Fixed to a robot's wrist, this part guides twelve 14.288 mm balls that lock a tool on with 31 kN in all, and closes the front of an air cylinder at 7 bar. Heights are from its seating face: the ball centres lie at +13.7 mm, every 30° from 15°, and a cone 88.1 mm across pushes them from 45.2 to at most 51.2 mm from the axis; the cone's 73 mm wide skirt bore and rim sink to −10.7 mm, its hub to −7 mm, and a 21.98 mm rod drives it. The tool's ring, with a 107 mm bore, seats around the balls; the body behind has a recess 147 mm wide and 14.5 mm deep, and ten M10 wrist screws pass through on a 125 mm circle, every 30° except 0° and 180°. Four M6 screws on the same circle, at 15°, 105°, 195° and 285°, hold the part to the body, and a 4 mm dowel stands 4 mm out of the recess floor at 172.5°, 68 mm from the axis. The cylinder's 100 mm bore opens into the recess; the O-rings are 21.5 × 2.5 mm for the rod and 105 × 2 mm for the bore's end. Free balls must not fall out; 400 a year.

The balls slide in this part and pull on it, so it is 420 stainless, hardened to 55 HRC. It is turned and milled soft, then ground on the flange, its shoulder and the guide bore.

A collar 106.5 mm across enters the tool's ring with 0.25 mm all round. Its 88.2 mm bore guides the cone with 0.1 mm of play. The ball bores are 14.4 mm and leave 8.6 mm of steel between them at the inside. They narrow to a 14.1 mm lip, which stops a free ball at 51.7 mm, beyond the 51.2 mm that the cone can give.

The flange is 14.5 mm thick. The M10 heads sink into 11.4 mm counterbores, clear of the seating ring. A trough down to −11.5 mm takes the cone's rim, and the floor at −7.4 mm clears its hub.

The rod hole is 22.4 mm, so the rod touches only the O-ring in its groove. A second groove in the back seals the cylinder.

The part in build123d (millimetres):

```python
"""Male coupling."""

from math import cos, radians, sin, tan
from build123d import *

M6 = (6, 1, 5)
DRILL_POINT = 140
EDGE, LEAD = 0.3, 0.5  # broken edge, lead-in chamfer
SEAT_D, SEAT_PLAY = 147, 0.06  # the body's recess for this part, and the play in it
CLOCK_R = 68
CLOCK_A = 172.5
CLOCK_HOLE_D = 4.3
CLOCK_HOLE_DEPTH = 5
BOLT_R, BOLT_D = 62.5, 10.6
BOLT_ANGLES = [a for a in range(0, 360, 30) if a % 180]
FLANGE_T, FLANGE_LEAD = 14.5, 0.8  # sunk in the body
COLLAR_D, COLLAR_BORE, COLLAR_H, COLLAR_CHAMFER = 106.5, 88.2, 25.4, 3
COLLAR_ROOT = 0.45
MILLED_ROOT = 0.5
FLOOR_Z, TROUGH_Z, TROUGH_D, TROUGH_W, ROD_HOLE_D = -7.4, -11.5, 71.8, 8, 22.4  # the cone's skirt sinks into the trough; the rod touches only its seal
RUN_OUT_D, RUN_OUT_W = 88.6, 4  # relief at the end of the collar's ground bore
BOLT_HEAD_D, BOLT_HEAD_DEPTH, NECK_RELIEF = 17.5, 11.4, 0.4  # the relief clears the fillet under a screw's head
FLANGE_SCREW_ANGLES = (15, 105, 195, 285)
M6_CLEAR, M6_HEAD_D, FLANGE_HEAD_DEPTH = 6.6, 11, 6.4
JACK_R, JACK_ANGLES = 68.6, (75, 165, 255, 345)
SCRIBE_A, SCRIBE_DEPTH = 195, 0.3
BALL_Z = 13.7
BALL_ANGLES = range(15, 360, 30)
BALL_BORE, LIP_D, LIP_R, LIP_TAPER = 14.4, 14.1, 52.9, 14  # the bore narrows to a lip that keeps a free ball in, beyond the reach of a loaded one
ROD_D = 22
ROD_GROOVE_D = 26.2
ROD_GROOVE_W = 3.2
ROD_GROOVE_ROOT = 0.6
FACE_RING, FACE_GROOVE_W, FACE_GROOVE_DEPTH = (105, 2), 3.1, 1.5
FACE_RING_R = (FACE_RING[0] + FACE_RING[1]) / 2
ROD_RING_Z = (FLOOR_Z - FLANGE_T) / 2
LIP_FOOT_R = LIP_R - (BALL_BORE - LIP_D) / 2 / tan(radians(LIP_TAPER))


def polar(radius, angle):
    return radius * cos(radians(angle)), radius * sin(radians(angle))


def on_face(radius, angles, z=0):
    return [Pos(*polar(radius, a), z) for a in angles]


def on_back(radius, angles, z):
    return [place * Rot(180, 0, 0) for place in on_face(radius, angles, z)]


def on_rim(radius, angle, z):
    """A place whose z points outward and whose x lies along the part's axis."""
    return Location(Plane((*polar(radius, angle), z), x_dir=(0, 0, 1), z_dir=(*polar(1, angle), 0)))


def section(profile):
    """Half section of a round piece: its corners as (radius, z), with a third number where a corner is rounded."""
    with BuildSketch(Plane.XZ) as sketch:
        Polygon(*[corner[:2] for corner in profile], align=None)
        for corner in profile:
            if len(corner) > 2:
                fillet(sketch.vertices().sort_by_distance(corner[:2])[0], corner[2])
    return sketch.sketch


def hole(*steps, mouth=0, point=True):
    """The room of a hole down from z = 0: (diameter, depth) of each step, a chamfer at its mouth, the drill's point."""
    points, top = [(0, 0), (steps[0][0] / 2 + mouth, 0)], -mouth
    for d, depth in steps:
        points += [p for p in ((d / 2, top), (d / 2, -depth)) if p != points[-1]]
        top = -depth
    points.append((0, top - point * steps[-1][0] / 2 / tan(radians(DRILL_POINT / 2))))
    with BuildPart() as room:
        revolve(section(points), Axis.Z)
    return room.part


def face_groove(z):
    """Section of the groove for an O-ring in the face at z."""
    with BuildSketch(Plane.XZ) as sketch:
        with Locations((FACE_RING_R, z)):
            RectangleRounded(FACE_GROOVE_W, 2 * FACE_GROOVE_DEPTH, MILLED_ROOT)
    return sketch.sketch


def counterbored(d, head_d, depth):
    """The room of a screw through the flange."""
    with BuildPart() as room:
        revolve(section([(0, 0), (head_d / 2, 0), (head_d / 2, -depth, MILLED_ROOT), (d / 2 + NECK_RELIEF, -depth),
                         (d / 2, -depth - NECK_RELIEF), (d / 2, -FLANGE_T), (0, -FLANGE_T)]), Axis.Z)
    return room.part


def ball_bore():
    """The room of a ball in the collar's wall, from the outside in."""
    lip, foot, end = (r - COLLAR_D / 2 for r in (LIP_R, LIP_FOOT_R, COLLAR_BORE / 2 - 1))
    with BuildPart() as room:
        revolve(section([(0, 0), (LIP_D / 2, 0), (LIP_D / 2, lip), (BALL_BORE / 2, foot), (BALL_BORE / 2, end), (0, end)]), Axis.Z)
    return room.part


RING_R = (SEAT_D - SEAT_PLAY) / 2  # rim of the flange
RUN_OUT_Z, TROUGH_RIM = TROUGH_Z + MILLED_ROOT, TROUGH_D / 2 + TROUGH_W
TROUGH = [(COLLAR_BORE / 2, RUN_OUT_Z + RUN_OUT_W), (RUN_OUT_D / 2, RUN_OUT_Z + RUN_OUT_W), (RUN_OUT_D / 2, RUN_OUT_Z), (TROUGH_RIM, RUN_OUT_Z),
          (TROUGH_RIM, TROUGH_Z, COLLAR_ROOT), (TROUGH_D / 2, TROUGH_Z, MILLED_ROOT), (TROUGH_D / 2, FLOOR_Z)]
COUPLING_PROFILE = [
    (RING_R - FLANGE_LEAD, -FLANGE_T), (RING_R, FLANGE_LEAD - FLANGE_T), (RING_R, -EDGE), (RING_R - EDGE, 0), (COLLAR_D / 2, 0, COLLAR_ROOT),
    (COLLAR_D / 2, COLLAR_H - COLLAR_CHAMFER), (COLLAR_D / 2 - COLLAR_CHAMFER, COLLAR_H), (COLLAR_BORE / 2 + LEAD, COLLAR_H),
    (COLLAR_BORE / 2, COLLAR_H - LEAD), *TROUGH, (ROD_HOLE_D / 2 + EDGE, FLOOR_Z), (ROD_HOLE_D / 2, FLOOR_Z - EDGE),
    (ROD_HOLE_D / 2, LEAD - FLANGE_T), (ROD_HOLE_D / 2 + LEAD, -FLANGE_T)]

with BuildPart() as coupling:
    revolve(section(COUPLING_PROFILE), Axis.Z)
    with BuildSketch(Plane.XZ):  # groove for the rod seal
        with Locations((ROD_D / 2, ROD_RING_Z)):
            RectangleRounded(ROD_GROOVE_D - ROD_D, ROD_GROOVE_W, ROD_GROOVE_ROOT)
    revolve(axis=Axis.Z, mode=Mode.SUBTRACT)
    revolve(face_groove(-FLANGE_T), Axis.Z, mode=Mode.SUBTRACT)
    with Locations(*on_face(BOLT_R, BOLT_ANGLES)):
        add(counterbored(BOLT_D, BOLT_HEAD_D, BOLT_HEAD_DEPTH), mode=Mode.SUBTRACT)
    with Locations(*on_face(BOLT_R, FLANGE_SCREW_ANGLES)):
        add(counterbored(M6_CLEAR, M6_HEAD_D, FLANGE_HEAD_DEPTH), mode=Mode.SUBTRACT)
    with Locations(*on_face(JACK_R, JACK_ANGLES)):  # jacking threads
        Hole(M6[0] / 2)
    with Locations(*on_back(CLOCK_R, [CLOCK_A], -FLANGE_T)):
        add(hole((CLOCK_HOLE_D, CLOCK_HOLE_DEPTH), mouth=EDGE), mode=Mode.SUBTRACT)
    with Locations(*[on_rim(COLLAR_D / 2, a, BALL_Z) for a in BALL_ANGLES]):
        add(ball_bore(), mode=Mode.SUBTRACT)
    with BuildSketch(Plane(on_rim(BOLT_R, SCRIBE_A, 0))):  # orientation mark
        Polygon((-SCRIBE_DEPTH, 0), (SCRIBE_DEPTH, -2 * SCRIBE_DEPTH), (SCRIBE_DEPTH, 2 * SCRIBE_DEPTH), align=None)
    extrude(amount=SEAT_D / 2 - BOLT_R, mode=Mode.SUBTRACT)

result = coupling.part
```
